- The front end of an electronics tray that slides into a tubular hull, 105 mm in bore. It also carries the camera's tilt bracket.
- Datum: the hull's axis, x to port, y up.
- Four rods end on its back, with M3 threads at radius 46.7 and 15, 165, 220 and 320 degrees.
- The tray has two tabs, 3 mm thick and as long, at x = ±42 to ±47, y = −9 to −6.
- The bracket's screws, 2.9 mm, are at x = 1, y = ±12.5.
- A camera cable of 2.5 mm passes near (−14, 7) and three thin servo leads near (−4, 32). Air should pass too.
- Loads: about 5 N when the tray's front slides on the tube; 0.16 N m from the tilt servo.
- Dry. 20 a year.

Loads are a few newtons and every feature goes straight through, so this is a flat disc, routed from sheet with a 2 mm cutter. It is not cut by laser, which melts the edge of ABS and gives off hydrogen cyanide. ABS, 3 mm thick, matches the tabs' length, is light and does not scratch a clear tube.

- Diameter 102.6 mm: 1.2 mm clear all round, so it guides the tray without jamming.
- The tabs sit in notches 3.2 mm high, open at the disc's edge. The cutter leaves their inner corners with a 1 mm radius, which would foul the square tabs, so these corners are filed square.
- Four 3.4 mm holes take the rods' screws.
- Two more 3.4 mm holes hold the bracket. They are 25 mm apart, so the servo's 0.16 N m puts about 6 N on each screw.
- The camera cable and the servo leads each have a 9 mm hole.
- Three openings of 22 mm let air through and save weight.

The part in CadQuery (millimetres):

```python
"""Bow bulkhead."""

import math
import cadquery as cq

CLEAR = {2: 2.4, 2.5: 2.9, 3: 3.4, 4: 4.5}  # clearance holes
SIDES = (1, -1)
HULL_Z = 67
TUBE_D = 115
TUBE_WALL = 5
TUBE_BORE_R = TUBE_D / 2 - TUBE_WALL
MOUNT_R = 46.7
ROD_ANGLES = (15, 165, 220, 320)
SHEET_T = 3
BULKHEAD_R = TUBE_BORE_R - 1.2
TRAY_Z = 61
TAB_X = 42
BRACKET_SCREW = (1, 12.5)
BOW_WAYS = [(-14, 7, 9), (-4, 32, 9), (24, 16, 22), (-22, -20, 22), (22, -20, 22)]  # x, y, diameter


def polar(radius, angle):
    return radius * math.cos(math.radians(angle)), radius * math.sin(math.radians(angle))


def around(radius, angles):
    return [polar(radius, a) for a in angles]


def bulkhead_blank():
    return (
        cq.Workplane("XY")
        .circle(BULKHEAD_R)
        .extrude(SHEET_T)
        .faces(">Z")
        .workplane(origin=(0, 0, 0))
        .pushPoints([(s * (TAB_X + 5), TRAY_Z - HULL_Z - SHEET_T / 2) for s in SIDES])
        .rect(10.4, SHEET_T + 0.2)
        .cutThruAll()
        .pushPoints(around(MOUNT_R, ROD_ANGLES))
        .hole(CLEAR[3])
    )


part = bulkhead_blank()
for x, y, d in BOW_WAYS:
    part = part.pushPoints([(x, y)]).hole(d)
part = part.pushPoints([(BRACKET_SCREW[0], s * BRACKET_SCREW[1]) for s in SIDES]).hole(CLEAR[3])

result = part
```
